The face of a fan guard needs short upright members above and below the opening for the fan's hub. They stand 11.5 mm apart, and no gap between them may reach 8 mm. Each crosses a 4 mm round wire at the guard's rim, taken as zero, a bar at 122 or 143 mm, and a last flat bar, 7.94 mm high, centred at 244 mm; beyond that bar the hub turns. A hand's 100 N push spreads over about seven of them, the guard is coated after joining, and 4,800 are needed a year.

The gap sets the thickness: at 11.5 mm pitch anything up to 3.5 mm would leave 8 mm or more open. Bright 4 mm wire leaves 7.5 mm, and S235 takes resistance welds well at the crossings.

About 15 N falls on one wire. On the longer free span of 143 mm, taken as simply supported, that bends it by 15 x 143 / 4 = 536 N mm, or 85 MPa, so it springs back.

The length is 250 mm, 3 mm past the centre of each outer crossing. At the rim this carries the wire fully over the round one, so the weld isn't at its very end. At the flat bar it stops 1 mm inside the bar's edge, and nothing sticks out toward the hub. The wire is straightened and cut; it needs no other work.

The part in CadQuery (millimetres):

```python
"""Guard wire 250. z = 0 is its end at the rim, 3 mm outside the centre of the rim's round wire."""

import cadquery as cq

GUARD_WIRE_D = 4

length = 250

result = cq.Workplane("XY").circle(GUARD_WIRE_D / 2).extrude(length)
```
